- Right leaf of a double door on a field robot's electronics cabinet, outdoors.
- Datum: the line where the leaves meet (x, right positive), the top of the sill (z), the door's outer face (depth).
- The opening ends at x 568 and z 1,522. Gaps are 4 mm all round and between the leaves.
- Pivot pins, 8 mm, enter from below and above at x 544, depth 13. The lower pivot's arm needs a 5 mm stud at x 509, depth 13; its friction, 8 N m, holds the door at any angle.
- Foam seals meet the door's edges at depth 25.
- Latch: 22 mm barrel at x 56, z 581, with an 8 mm peg 76 mm lower.
- Pull handle: two M6 screws at x 53 and 237, z 153.
- A flat cover sheet, 558 × 878 mm, is glued on the front.
- 20 a year.

A shallow pan does three jobs at once: its folded edges stiffen the sheet, press on the seals and hold the pivots. I make it of 1.5 mm DC01, laser-cut and folded, 562 × 1,514 mm. All four flanges are 25 mm deep, so they end at the seal's face. They stop 3.5 mm short of each corner, so the folds don't collide. Left open, the slot of 2.8 mm between them would let rain in behind the seals. So I have all four filled with polyurethane sealant over their full 25 mm, after painting and before the door is hung. It is pressed in from behind against masking tape and struck flush with the flanges' ends, so that the foam closes on it too.

The bare door weighs about 11 kg, some 13.5 kg with fittings. Hung 261 mm from its middle on pivots 1.5 m apart, it pulls sideways on each with only about 23 N. The lower flange also carries the whole weight, 132 N, 11.5 mm from the sheet's inner face: spread over some 40 mm of the fold, that bends it with about 100 MPa, under the 140 MPa at which soft DC01 yields. The pivot's friction loads the stud with 8 N m / 35 mm = 229 N, about 31 MPa in its hole. A 1.5 mm flange takes all three.

The pivot holes are 8.3 mm, in the top and bottom flanges. The stud's hole is in the bottom flange only. The face has a 22.3 mm hole for the barrel, 8.3 mm for the peg and two of 6.6 mm for the handle. Otherwise it is flat for gluing.

The model, in build123d:

```python
"""Right cabinet door."""

import math
from build123d import *

DRILL_POINT = 0.3  # length of a 118 degree point, in diameters
CLEARANCE = {3: 3.4, 4: 4.5, 5: 5.5, 6: 6.6, 8: 9, 10: 11, 12: 13.5, 16: 17.5}
TUBE_H = 40
BUTTON_HOLE = 22.3
DOOR_T = 1.5
DOOR_DEEP = 25
DOOR_GAP = 4
PIVOT_IN = 20
PIVOT_DEEP = 13
PIVOT_HOLE = 8.3
FRICTION_ARM = 35
STUD_D = 5
LATCH_X = 56
LATCH_PEG = 76
LATCH_PEG_HOLE = 8.3
CABINET_Z = 720
CABINET_T = 2
CABINET_OPENING, CABINET_DOOR_TOP, CABINET_LATCH_Z = 1136, 2284, 1343
CABINET_SILL_TOP = CABINET_Z + CABINET_T + TUBE_H
CABINET_DOOR_W, CABINET_DOOR_H = (CABINET_OPENING - 3 * DOOR_GAP) / 2, CABINET_DOOR_TOP - CABINET_SILL_TOP - 2 * DOOR_GAP
HANDLE_X, HANDLE_Z, HANDLE_SPAN = 145, 915, 184
DOWN = (Align.CENTER, Align.CENTER, Align.MAX)


def both_sides(points):
    """A right half outline, and its mirror image."""
    return [*points, *[(-x, y) for x, y in reversed(points)]]


def drill(face, spots, d, depth, point=False):
    with Locations(face), Locations(*spots):
        Cylinder(d / 2, depth, align=DOWN, mode=Mode.SUBTRACT)
        if point:
            with Locations((0, 0, -depth)):
                Cone(0, d / 2, DRILL_POINT * d, align=DOWN, mode=Mode.SUBTRACT)


def folded(section, line, t, length, start=None):
    """Sheet folded along a line of corners, with the metal on the line's left and an inside radius of t."""
    points = [Vector(*p) for p in line]
    ways = [(b - a).normalized() for a, b in zip(points, points[1:])]
    lefts = [Vector(-w.Y, w.X) for w in (ways[0], *ways, ways[-1])]
    others = [p + (a + b) * (t / (1 + a.dot(b))) for p, a, b in zip(points, lefts, lefts[1:])]
    with BuildSketch(section) as profile:
        Polygon(*[(p.X, p.Y) for p in points + others[::-1]], align=None)
        for k in range(1, len(points) - 1):
            inside, outside = (others[k], points[k]) if ways[k - 1].cross(ways[k]).Z > 0 else (points[k], others[k])
            for corner, radius in ((inside, t), (outside, 2 * t)):
                fillet(profile.vertices().sort_by_distance(corner)[0], radius)
    extrude(Pos(section.z_dir * (-length / 2 if start is None else start)) * profile.sketch, length, dir=section.z_dir)


def door_pan(w, h, latch):
    """A door about the middle of its outer face: the latch at the given place, the pivots at the other edge."""
    cut = 2 * (2 * DOOR_T + 0.5)  # corner reliefs, filled with sealant, which is not drawn
    folded(Plane.XZ, both_sides([(w / 2, -DOOR_DEEP), (w / 2, 0)]), DOOR_T, h - cut)
    folded(Plane.YZ, both_sides([(h / 2, -DOOR_DEEP), (h / 2, 0)]), DOOR_T, w - cut)
    drill(Plane.XZ.offset(h / 2), [(-math.copysign(w / 2 - PIVOT_IN, latch[0]), -PIVOT_DEEP)], PIVOT_HOLE, h)
    drill(Plane.XZ.offset(h / 2), [(-math.copysign(w / 2 - PIVOT_IN - FRICTION_ARM, latch[0]), -PIVOT_DEEP)], STUD_D, DOOR_T)
    drill(Plane.XY, [latch], BUTTON_HOLE, DOOR_T)
    drill(Plane.XY, [(latch[0], latch[1] - LATCH_PEG)], LATCH_PEG_HOLE, DOOR_T)


CABINET_DOOR_MID = CABINET_SILL_TOP + DOOR_GAP + CABINET_DOOR_H / 2


def on_door(hand, w, x, y):
    """A place x from the line where a pair of doors meets, in the left (-1) or right (1) door's coordinates."""
    return hand * (x - (w + DOOR_GAP) / 2), y


def handle_screws(hand):
    return [on_door(hand, CABINET_DOOR_W, HANDLE_X + end * HANDLE_SPAN / 2, HANDLE_Z - CABINET_DOOR_MID) for end in (-1, 1)]


hand = 1

with BuildPart() as door:
    door_pan(CABINET_DOOR_W, CABINET_DOOR_H, on_door(hand, CABINET_DOOR_W, LATCH_X, CABINET_LATCH_Z - CABINET_DOOR_MID))
    drill(Plane.XY, handle_screws(hand), CLEARANCE[6], DOOR_T)

result = door.part
```
